In a small robot's two-legged lower arm, this is the leg that is put on last and carries the cables, 600 a year. Measured from the shoulder axis along the arm, hollow pivots with a 38 mm shoulder and four M3 screws on 46 mm sit at 0 and 275 mm, and the web that joins the legs offers M5 threads at 81 and 175 mm, 22 mm to either side of the centre line, and 4 mm dowels on that line at 77.5 and 178.5 mm. Two motors inside the web have their plugs facing this leg at 103 and 152 mm, a cable clamp with screws 23 mm apart sits between them at 128 mm, and a moulded cover with a sealing cord closes the outside; when the elbow is blocked, the leg takes about 210 N across it at the far pivot. With the arm level to the front, the cover's four M3 posts stand 23 mm above the centre line at 43.5 and 231.5 mm, and 18.5 mm below it at 57.5 and 217.5 mm. An M4 earth screw, where the earth wires of both motors end, sits 22 mm above the line at 204 mm. To set the zero of shoulder and elbow, a 4 mm pin passes through the leg into each joint's housing, on the line at -40 and 315 mm.

The leg is flat and must come off, so plate suits it better than another casting: 6061-T6, 6 mm thick, laser cut, then bored, reamed and tapped in one set-up, in which a 3 mm T-slot cutter also mills the sealing cord's groove round the edge. That set-up fixes the 275 mm between the pivots and their place relative to the dowels. Two round dowel holes 101 mm apart would have less than 0.02 mm of play on their pins, so a spacing error of 0.02 mm between leg and web would keep the leg off. Only the hole at 77.5 mm is therefore round, and places the leg along the arm. The one at 178.5 mm is a slot 4.02 mm wide and 4.42 mm long, milled along the centre line in the same set-up: it takes an error of 0.2 mm either way, and still keeps the leg from turning.

Strength doesn't set the thickness. With 210 N on a lever of 100 mm from the last screws, the 71 mm high waist sees 210 × 100 / (6 × 71² / 6) = 4 MPa. The two screw holes and the edge groove take a quarter off that section's modulus, which makes it 5.6 MPa, where 6061-T6 bears 240. Six millimetres does give the M3 screws of pivots, clamp and cover at least 4 mm of thread, and leaves room in the edge for a groove 3 mm wide and 1.8 mm deep that holds the sealing cord.

The round ends have a radius of 46.5 mm and blend into the waist. Two windows of 32 × 40 mm let the motor plugs through, and the bar left between them carries the cable clamp.

The model, in CadQuery:

```python
"""Support leg."""

import math
import cadquery as cq

CLEAR = {3: 3.4, 4: 4.5, 5: 5.5, 8: 9}
LEAD_IN = 0.4
SLIP_HOLE = {3: 3.02, 4: 4.02}  # reamers for the m6 pins that slide in
GAP = 1  # between two links


def ring(d, count, start=0):
    return [(d / 2 * math.cos(a), d / 2 * math.sin(a)) for a in (math.radians(start + 360 * k / count) for k in range(count))]


def grid(us, vs):
    return [(u, v) for u in us for v in vs]


def both(size, middle=0):
    return (middle - size, middle + size)


ARM_LENGTH = 275
ARM_ZERO_R = 40
ARM_SEAL_WIDTH, ARM_SEAL_DEPTH = 3, 1.8
SEAL_SINK = 2.5
LARGE_CLAMP_SCREW = 11.5


def clamp_screws(screw, u, v):
    """Of a saddle over a harness that runs along u."""
    return grid([u], both(screw, v))


BARREL_HALF = 56.5
LEG_Y = BARREL_HALF + GAP
LEG_R, LEG_WAIST, LEG_BLEND = 50, 39, 60
LEG_T, LEG_INSET = 6, 3.5  # the plates under the covers
LEG_FACE = LEG_Y + LEG_T
MIDDLE = ARM_LENGTH / 2
WEB_X = 128
WEB_SCREWS, WEB_DOWELS = grid(both(47, WEB_X), both(22)), grid(both(50.5, WEB_X), [0])
DOWEL_SLOT_PLAY = 0.4  # the second dowel stands in a slot that points at the first
ARM_COVER_SCREWS = grid(both(94, MIDDLE), [23]) + grid(both(80, MIDDLE), [-18.5])
LEG_CLAMP, LEG_EARTH = (WEB_X, 0), [(204, 22)]
CABLE_WINDOW, CABLE_WINDOWS = (32, 40), grid(both(25, WEB_X), [0])
ARM_TRUNNION_SHOULDER, ARM_TRUNNION_PCD = 38, 46

BORES = [(0, 0), (ARM_LENGTH, 0)]
REAMED = WEB_DOWELS[:1] + [(-ARM_ZERO_R, 0), (ARM_LENGTH + ARM_ZERO_R, 0)]
TAPPED = (
    [(x + u, v) for x in (0, ARM_LENGTH) for u, v in ring(ARM_TRUNNION_PCD, 4, 45)]
    + ARM_COVER_SCREWS
    + clamp_screws(LARGE_CLAMP_SCREW, *LEG_CLAMP)
)


def leg_outline(y, radius, waist):
    """Two round ends, blended into a narrower waist."""
    rise = waist + LEG_BLEND
    run = math.sqrt((radius + LEG_BLEND) ** 2 - rise**2)
    x, z = (size * radius / (radius + LEG_BLEND) for size in (run, rise))
    return (
        cq.Workplane("XZ", origin=(0, y, 0))
        .moveTo(run, -waist)
        .lineTo(ARM_LENGTH - run, -waist)
        .tangentArcPoint((ARM_LENGTH - x, -z), relative=False)
        .threePointArc((ARM_LENGTH + radius, 0), (ARM_LENGTH - x, z))
        .tangentArcPoint((ARM_LENGTH - run, waist), relative=False)
        .lineTo(run, waist)
        .tangentArcPoint((x, z), relative=False)
        .threePointArc((-radius, 0), (x, -z))
        .tangentArcPoint((run, -waist), relative=False)
        .close()
    )


def leg_plate_outline(y):
    return leg_outline(y, LEG_R - LEG_INSET, LEG_WAIST - LEG_INSET)


def seal_groove(face, width, depth):
    """The groove for a cover's seal in the edge of a plate whose outer face is at y = face."""
    start = face - SEAL_SINK - width / 2
    core = leg_plate_outline(start).offset2D(-depth).extrude(-width)
    return leg_plate_outline(start).offset2D(depth).extrude(-width).cut(core)


windows = (
    cq.Workplane("XZ", origin=(0, LEG_Y, 0))
    .pushPoints(CABLE_WINDOWS)
    .rect(*CABLE_WINDOW)
    .extrude(-LEG_T)
    .edges("|Y")
    .fillet(8)
)

leg = leg_plate_outline(LEG_Y).extrude(-LEG_T)

# seats and dowel holes get their lead-in
leg = (
    leg.pushPoints(BORES)
    .hole(ARM_TRUNNION_SHOULDER)
    .pushPoints(REAMED)
    .hole(SLIP_HOLE[4])
    .faces(">Y")
    .edges("%CIRCLE")
    .filter(lambda e: e.IsClosed())
    .chamfer(LEAD_IN)
)

leg = leg.cut(windows).cut(seal_groove(LEG_FACE, ARM_SEAL_WIDTH, ARM_SEAL_DEPTH))

leg = (
    leg.pushPoints(TAPPED)
    .hole(3)
    .pushPoints(LEG_EARTH)
    .hole(4)
    .pushPoints(WEB_SCREWS)
    .hole(CLEAR[5])
    .pushPoints(WEB_DOWELS[1:])
    .slot2D(SLIP_HOLE[4] + DOWEL_SLOT_PLAY, SLIP_HOLE[4])
    .cutThruAll()
)

result = leg
```
